Body shell of an inspection drone. Datum: rotors' centre, on its underside, z up, y aft, mm. Four arms plug in with tongues 23 wide, 18 high, 18 long, centred at z 15.5. Their shoulders, 30 wide and up to z 29.6, stand at (±38, 60) and (±38, −68), pointing outward, 36.4° aft and 32.7° forward of x. Each takes four M3 screws from below, 6 and 14 inboard, ±7.5 across. A hard landing bends each root upward with 41 N m. On top, z 32: a sealed lid, M2 at (±33.5, −64), (±38.3, 14), (±38.3, 52); lidar feet, M2.5 at (±15, 75). Below: battery holder, M2.5 at (±5.5, −26.5), (±30.3, −20), (±30.3, 10), (±16.5, 50); its loose plug, 22 wide, y 47 to 68, top at z −4, may rise 0.5. Inside: board on M2.5, 50 x 42 about y −3.5, z 6. Flanks, x ±36.5: payload, M3 at y ±20, z 9.5, 100 N each; x −36.5, radio box, M2 at y −27.4 and 1.4, z 23.5. Leads pass to each arm behind its tongue, 7 wide, 12 high; to the radio, 13 x 6; and to the battery through the rear wall, in 9 mm grommet holes at x ±7, z 16.4. A 4 mm vent sits at (36.5, −24), z 23. Hosed; 80 yearly.

Four angled sockets, inner posts and a closed floor in one piece, 80 times a year, point to nylon powder printing in PA12; no mould pays.

The arm roots decide the shape. 41 N m on an 18 mm tongue alone, with the reactions about 12 mm apart, would be 3.4 kN at each end. Spread over half the tongue, 23 x 9 mm, that peaks near 33 MPa, under the roughly 45 MPa that PA12 takes in a knock. But it would also bend the socket's roof, 23.3 mm across, 20 mm long and 7.2 mm thick, to about 57 MPa, which is too much. So the arm's shoulder has to take the knock: it presses on the hull's face above the socket, at about z 27, while the four screws hold the tongue's foot at z 6.5. Over those 20 mm, 41 N m is 2 kN. That puts 14 MPa on 30 x 4.8 mm of face, and 0.5 kN on each screw, or 39 MPa on 3 x 4.3 mm of floor. Both hold, but only if each arm is pushed home against the hull before its screws are tightened. I leave 7.2 mm of roof over each socket, less where the gasket's groove and the lid's screws cut in, and 6.5 mm under it, and cut the lid's opening back round them. Elsewhere floor and walls are 2 mm.

The sockets are 20 mm deep, so a 2 mm gap takes a seal behind the tongue. The arm screws' heads lie 0.5 mm inside the underside, clear of the battery holder. Lid, board, holder, payload and radio box screw into metal inserts, in bosses where the wall is thin. A 1.4 mm groove in the top holds the lid's sponge gasket. The 4 mm deck runs back to y 82 to carry the lidar's feet.

CAD program (CadQuery, mm):

```python
"""Hull."""

import math
import cadquery as cq

MOTOR_XY = 143.5
ARM_AZIMUTHS = (45, 135, 225, 315)
ARM_ROOTS = {1: (38, 60), -1: (38, -68)}  # rear, front
ARM_KNEE = 31
HOUSING_ROWS = [(0, 30, 0), (38, 27.5, 3.2), (54, 25.5, 6.2)]
SPIGOT, SPIGOT_Z, SOCKET_END_WALL, SOCKET_BEVEL = (18, 23, 18), 15.5, 1.8, (5, 8)  # the socket's bevels clear the power board
SPIGOT_SCREWS = [(x, s * 7.5) for x in (-6, -14) for s in (1, -1)]  # two rows hold the arm against knocks from below and above
SPIGOT_SINK, SPIGOT_RECESS = (3.4, 6.8), 0.5  # ISO 273 medium hole and countersink for ISO 10642 M3, sunk clear of the battery holder
ARM_PASSAGE = (7, 12)
PASSAGE_CORNER = 1.5
GASKET_SEAT = 1.4
SEAL_SEAT = 2
SEAL_PLAY = 0.3
PRINT_PLAY = 0.3
HULL_Z, HULL_H, HULL_HALF, HULL_WALL, HULL_FRONT, HULL_REAR, HULL_DECK = 258, 32, 36.5, 2, -71, 66, 4
TAIL_DECK, TAIL_CORNER = (24, 82), 15
HULL_NOSE = 15  # half width of the front wall between the arm sockets
LID_HALF = 34
LID_FRONT = -64
LID_REAR = 59
LID_NOTCH = 7
LID_CORNER = 5
LID_EAR_R = 3
LID_SCREWS = [(s * x, y) for x, y in ((33.5, -64), (38.3, 14), (38.3, 52)) for s in (1, -1)]
GASKET_W, GASKET_AT = 2, 0.2  # its middle, outside the lid's wall
LEG_X = 15
LEG_FOOT_Y = 75
BOARD, BOARD_Y, BOARD_Z, BOARD_HOLES = (58, 80, 1.6), -3.5, 6, (50, 42)
BOARD_POSTS = [(i * BOARD_HOLES[0] / 2, BOARD_Y + j * BOARD_HOLES[1] / 2) for i in (1, -1) for j in (1, -1)]
SUPPLY_X = 7
SUPPLY_PORT_D = 9
TERMINAL = (10, 10, 6)
LUG_BARREL = (5.6, 6, 14)
SUPPLY_Z = BOARD_Z + BOARD[2] + TERMINAL[2] + LUG_BARREL[0] / 2
SIDE_BOX = (16.5, 36, 17)
SIDE_BOX_Y = -13
SIDE_BOX_SCREW = 14.4
RADIO_WINDOW = (13, 6)
PAYLOAD_Y, PAYLOAD_Z = 20, 9.5  # two M3 inserts in each flank take a payload's brackets
VENT_Y = -24
CASE = (70, 116, 59)
HOLDER_SCREWS = [(i * x, y) for i in (1, -1) for x, y in ((5.5, -26.5), (30.3, -20), (30.3, 10), (16.5, 50))]  # latch, rails, plug
PLUG = (22, 21, 10.5)
PLUG_Z = 248.75
PLUG_FLOAT = 0.5
INSERTS = {"Frame insert": (2.5, 4), "Base insert": (2.5, 4), "Arm insert": (3, 8), "Board insert": (2.5, 4), "Holder insert": (2.5, 4),
           "Lid insert": (2, 4), "Box insert": (2, 3), "Lamp insert": (2, 3), "Nose insert": (2, 3), "Eye insert": (2, 3), "Payload insert": (3, 5)}


def pegs(points, z0, z1, d):
    """Upright cylinders between two heights."""
    return cq.Workplane(origin=(0, 0, z0)).pushPoints(points).circle(d / 2).extrude(z1 - z0)


def slab(points, z0, z1):
    """Extrudes an outline of the XY plane between two heights."""
    return cq.Workplane(origin=(0, 0, z0)).polyline(points).close().extrude(z1 - z0)


MOTOR_R = MOTOR_XY * math.sqrt(2)


def arm_layout(azimuth):
    """The place of the arm's root, with its x axis toward the knee."""
    angle = math.radians(azimuth)
    x, y = ARM_ROOTS[1 if azimuth < 180 else -1]
    x = math.copysign(x, math.cos(angle))
    reach = MOTOR_R - ARM_KNEE
    heading = math.degrees(math.atan2(reach * math.sin(angle) - y, reach * math.cos(angle) - x))
    return cq.Location((x, y, 0), (0, 0, 1), heading)


def lid_block(grow, z0, z1):
    """The room within the lid's walls, grown outward, between two heights."""
    half = [(LID_HALF - LID_NOTCH, LID_FRONT), (LID_HALF, LID_FRONT + LID_NOTCH), (LID_HALF, LID_REAR)]
    return (
        cq.Workplane(origin=(0, 0, z0))
        .polyline(half + [(-x, y) for x, y in reversed(half)])
        .close()
        .offset2D(grow, "intersection")
        .extrude(z1 - z0)
        .edges("|Z")
        .fillet(LID_CORNER + grow)
    )


ARM_SOCKET_END = SPIGOT[0] + SEAL_SEAT + SOCKET_END_WALL
RADIO_Z = -SIDE_BOX[2] / 2  # the side box's room, gasket and screws share this centre line

roots = [arm_layout(a) for a in ARM_AZIMUTHS]
edge = lambda root, s, t: (root * cq.Location((s, t, 0))).toTuple()[0][:2]
rear, front, w = roots[0], roots[3], HOUSING_ROWS[0][1] / 2
half = [(HULL_NOSE, HULL_FRONT), edge(front, -3, -w), edge(front, 0, -w), edge(front, 0, w), edge(front, -9, w), (HULL_HALF, -39),
        (HULL_HALF, 32), edge(rear, -9, -w), edge(rear, 0, -w), edge(rear, 0, w), edge(rear, -8, w), (20, HULL_REAR)]
deck = [(-TAIL_DECK[0], HULL_REAR - 2), (TAIL_DECK[0], HULL_REAR - 2), edge(rear, -0.5, w), TAIL_DECK,
        (-TAIL_DECK[0], TAIL_DECK[1]), edge(roots[1], -0.5, -w)]
inside = HULL_HALF - HULL_WALL
flank = [(ARM_SOCKET_END, w + 5), (SOCKET_BEVEL[0] - ARM_SOCKET_END, w + 5), (-ARM_SOCKET_END, w + 5 - SOCKET_BEVEL[1])]
socket_block = slab(flank + [(x, -y) for x, y in reversed(flank)], 0, HULL_H + 1)

hull = slab(half + [(-x, y) for x, y in reversed(half)], 0, HULL_H)
tail = slab(deck, HULL_H - HULL_DECK, HULL_H).edges("|Z and >Y").fillet(TAIL_CORNER)
hull = hull.union(tail)

room = (
    cq.Workplane(origin=(0, (HULL_FRONT + HULL_REAR) / 2, HULL_WALL))
    .rect(2 * inside, HULL_REAR - HULL_FRONT - 2 * HULL_WALL)
    .extrude(HULL_H - HULL_DECK - HULL_WALL)
    .union(lid_block(-3, HULL_H - HULL_DECK, HULL_H))
)
for root in roots:  # the opening leaves the sockets their roofs
    room = room.cut(socket_block.val().moved(root))
hull = hull.cut(room)

# lid screws and gasket
insert_d, insert_depth = [size + 1 for size in INSERTS["Lid insert"]]
hull = hull.union(pegs(LID_SCREWS[2:4], HULL_H - 7, HULL_H, 2 * LID_EAR_R))
hull = hull.cut(pegs(LID_SCREWS, HULL_H - insert_depth, HULL_H, insert_d))
gasket = lid_block(GASKET_AT + GASKET_W / 2 + SEAL_PLAY, HULL_H - GASKET_SEAT, HULL_H).cut(
    lid_block(GASKET_AT - GASKET_W / 2 - SEAL_PLAY, HULL_H - GASKET_SEAT, HULL_H)
)
hull = hull.cut(gasket)

# arm sockets: the screws draw the spigot onto the floor
socket = (
    cq.Workplane("YZ", origin=(0, 0, SPIGOT_Z + PRINT_PLAY / 2))
    .rect(SPIGOT[1] + PRINT_PLAY, SPIGOT[2] + PRINT_PLAY)
    .extrude(-(SPIGOT[0] + SEAL_SEAT))
    .edges("|X")
    .fillet(1.5)
)
passage = (
    cq.Workplane("YZ", origin=(0, 0, SPIGOT_Z))
    .rect(*ARM_PASSAGE)
    .extrude(-(ARM_SOCKET_END + 1))
    .edges("|X")
    .fillet(PASSAGE_CORNER)
)
socket = socket.union(passage)
hole_r, sink_r = SPIGOT_SINK[0] / 2, SPIGOT_SINK[1] / 2
screw = (
    cq.Workplane("XZ")
    .polyline([(0, 0), (sink_r, 0), (sink_r, SPIGOT_RECESS), (hole_r, SPIGOT_RECESS + sink_r - hole_r),
               (hole_r, SPIGOT_RECESS + SPIGOT_Z), (0, SPIGOT_RECESS + SPIGOT_Z)])
    .close()
    .revolve(360, (0, 0, 0), (0, 1, 0))
)
for x, y in SPIGOT_SCREWS:
    socket = socket.union(screw.translate((x, y, 0)))
for root in roots:
    hull = hull.cut(socket.val().moved(root))

# posts for the board and the battery holder
hull = hull.union(pegs(BOARD_POSTS, 1, BOARD_Z, 7))
hull = hull.cut(pegs(BOARD_POSTS, BOARD_Z - 4.8, BOARD_Z, 3.5))
hull = hull.union(pegs(HOLDER_SCREWS, 1, 5.8, 7))
hull = hull.cut(pegs(HOLDER_SCREWS, 0, 4.8, 3.5))

for side in (1, -1):
    payload = cq.Workplane("YZ", origin=(side * HULL_HALF, 0, PAYLOAD_Z)).pushPoints([(PAYLOAD_Y, 0), (-PAYLOAD_Y, 0)])
    hull = hull.union(payload.circle(3.8).extrude(-side * 6.8))
    payload = cq.Workplane("YZ", origin=(side * HULL_HALF, 0, PAYLOAD_Z)).pushPoints([(PAYLOAD_Y, 0), (-PAYLOAD_Y, 0)])
    hull = hull.cut(payload.circle(2).extrude(-side * 5.6))

plug_stop = PLUG_Z + PLUG[2] / 2 + PLUG_FLOAT - HULL_Z
hull = hull.union(  # shuts the holder's plug in
    cq.Workplane(origin=(0, (CASE[1] / 2 + HULL_REAR) / 2, plug_stop))
    .rect(PLUG[0] - 2, HULL_REAR - CASE[1] / 2)
    .extrude(1 - plug_stop)
)

# supply ports and leg screws
hull = hull.cut(
    cq.Workplane("XZ", origin=(0, HULL_REAR, SUPPLY_Z))
    .pushPoints([(SUPPLY_X, 0), (-SUPPLY_X, 0)])
    .circle(SUPPLY_PORT_D / 2)
    .extrude(HULL_WALL)
)
hull = hull.cut(pegs([(LEG_X, LEG_FOOT_Y), (-LEG_X, LEG_FOOT_Y)], HULL_H - HULL_DECK, HULL_H, 2.8))

# side box screws, radio window and vent
box_screws = [(SIDE_BOX_SCREW, 0), (-SIDE_BOX_SCREW, 0)]
box_centre = (-HULL_HALF, SIDE_BOX_Y, HULL_H + RADIO_Z)
hull = hull.union(cq.Workplane("YZ", origin=box_centre).pushPoints(box_screws).circle(3).extrude(5.5))
hull = hull.cut(cq.Workplane("YZ", origin=box_centre).pushPoints(box_screws).circle(1.5).extrude(4.5))
hull = hull.cut(cq.Workplane("YZ", origin=box_centre).rect(*RADIO_WINDOW).extrude(HULL_WALL).edges("|X").fillet(1.5))
hull = hull.cut(cq.Workplane("YZ", origin=(HULL_HALF, VENT_Y, HULL_H - 9)).circle(2).extrude(-HULL_WALL))

result = hull
```
